A toy senses a hand by infrared: an emitter on top of its circuit board and a receiver underneath. Stray light must not reach the receiver. 50,000 shields are needed a year.

Sizes are in mm: x from the sensors' centre, y from the housing's centreline toward the window wall, z from a plane 0.1 below the housing's bottom.
- The board lies at z 10.6 to 11.4 and ends at y 10.5. It can close the shield from above.
- Receiver: looks out along +y at z 9.0; keep 7 x 3.8 x 3 free for it, centred on y 7.6.
- Emitter: shines out along +y at z 11.9.
- Wall: inner face y 10.7 to 10.8, outer face y 11.7 to 11.9, with an opening 6.3 wide from z 6.3 to 14.0.
- Two ribs carry the shield at z 6.3, x ±3.95, y 6.7 to 11.1. Wires run below that height.
- It is set in from above, before the board, and carries no load.

Light is the only load here, so I use black ABS with 1 mm walls. The shield is an open box, 9.2 x 6.0 x 4.3 mm, and the board becomes its lid, which saves a second piece. Bare FR4 lets infrared through, so the board separates emitter from receiver only if it has a copper fill over the box's whole mouth, 7.2 x 4.0 mm, and onto the rim all round. The receiver's own pads lie within the mouth and need gaps round them, so both faces of the board get the fill, and each covers the gaps in the other. The board's layout must include that before it is made.

A snout 6 mm wide fills the wall's opening with about 0.15 mm at each side and ends within 0.15 mm of the outer face. It rises past the board's edge to z = 13.9, so one piece closes the opening for both sensors.

The receiver looks through a slot 3.6 x 1.8 mm. The plastic there is 2.2 mm deep, so the slot works as a short tunnel and cuts light from steep angles. The emitter shines through a separate 1.8 mm hole.

The mould parts at the rim. A slide from the front cores both windows, since they lie across the pull.

The part in FreeCAD (millimetres):

```python
"""Sensor hood. A black box round the infrared receiver, which the board closes: light reaches it only through the snout in the wall.
The sensors' centre is at x = 35; y runs from the housing's centreline, z from 0.1 below its bottom."""

import math

import FreeCAD as App
import Part
from FreeCAD import Vector

DRAFT = 0.55
HALF = 11.95
WALL = 1.0
FIT = 0.1  # between mouldings that lie one in the other
BOARD_Z, BOARD_T = 10.6, 0.8
BOARD_TOP = BOARD_Z + BOARD_T
EYE_X, EYE, EYE_Z = 35, 1.8, (BOARD_Z - 1.6, BOARD_TOP + 0.5)  # infrared receiver under the board, emitter on it
HOOD_W, HOOD_Y, HOOD_Z = 9.2, (4.6, 10.6), 6.3
SNOUT_W, SNOUT_TOP = 6, 13.9


def rectangle(width, y0, y1, z, radius=0):
    """A wire centred on EYE_X, with rounded corners if a radius is given."""
    x0, x1 = EYE_X - width / 2, EYE_X + width / 2
    if not radius:
        return Part.makePolygon([Vector(x0, y0, z), Vector(x1, y0, z), Vector(x1, y1, z), Vector(x0, y1, z), Vector(x0, y0, z)])
    r = radius
    m = r * (1 - math.sqrt(0.5))  # from the sharp corner to the middle of the arc, in x and y
    return Part.Wire([
        Part.LineSegment(Vector(x0 + r, y0, z), Vector(x1 - r, y0, z)).toShape(),
        Part.Arc(Vector(x1 - r, y0, z), Vector(x1 - m, y0 + m, z), Vector(x1, y0 + r, z)).toShape(),
        Part.LineSegment(Vector(x1, y0 + r, z), Vector(x1, y1 - r, z)).toShape(),
        Part.Arc(Vector(x1, y1 - r, z), Vector(x1 - m, y1 - m, z), Vector(x1 - r, y1, z)).toShape(),
        Part.LineSegment(Vector(x1 - r, y1, z), Vector(x0 + r, y1, z)).toShape(),
        Part.Arc(Vector(x0 + r, y1, z), Vector(x0 + m, y1 - m, z), Vector(x0, y1 - r, z)).toShape(),
        Part.LineSegment(Vector(x0, y1 - r, z), Vector(x0, y0 + r, z)).toShape(),
        Part.Arc(Vector(x0, y0 + r, z), Vector(x0 + m, y0 + m, z), Vector(x0 + r, y0, z)).toShape(),
    ])


def drafted_block(width, y0, y1, z, radius=0):
    """A block from BOARD_Z to z that narrows by DRAFT on all sides."""
    inset = abs(z - BOARD_Z) * math.tan(math.radians(DRAFT))
    start = rectangle(width, y0, y1, BOARD_Z, radius)
    end = rectangle(width - 2 * inset, y0 + inset, y1 - inset, z, radius - inset if radius else 0)
    return Part.makeLoft([start, end], True, True)


def sensor_windows():
    """A slot before the infrared receiver, and a hole before the emitter."""
    r = EYE / 2
    x0, x1 = EYE_X - EYE / 2, EYE_X + EYE / 2
    z = EYE_Z[0]
    slot = Part.Wire([
        Part.LineSegment(Vector(x0, HALF, z - r), Vector(x1, HALF, z - r)).toShape(),
        Part.Arc(Vector(x1, HALF, z - r), Vector(x1 + r, HALF, z), Vector(x1, HALF, z + r)).toShape(),
        Part.LineSegment(Vector(x1, HALF, z + r), Vector(x0, HALF, z + r)).toShape(),
        Part.Arc(Vector(x0, HALF, z + r), Vector(x0 - r, HALF, z), Vector(x0, HALF, z - r)).toShape(),
    ])
    hole = Part.Wire([Part.Circle(Vector(EYE_X, HALF, EYE_Z[1]), Vector(0, -1, 0), r).toShape()])
    return [Part.Face(slot), Part.Face(hole)]


back, front = HOOD_Y
hood = drafted_block(HOOD_W, back, front, HOOD_Z, 0.5)
hood = hood.fuse(drafted_block(SNOUT_W, front - WALL / 2, HALF - 1.5 * FIT, HOOD_Z)).removeSplitter()
hood = hood.fuse(drafted_block(SNOUT_W, front, HALF - 1.5 * FIT, SNOUT_TOP)).removeSplitter()
hood = hood.cut(drafted_block(HOOD_W - 2 * WALL, back + WALL, front - WALL, HOOD_Z + WALL, 0.2))
for window in sensor_windows():
    hood = hood.cut(window.extrude(Vector(0, -(HALF - front + 1.5 * WALL), 0)))

result = hood.removeSplitter()
Part.show(result)
```
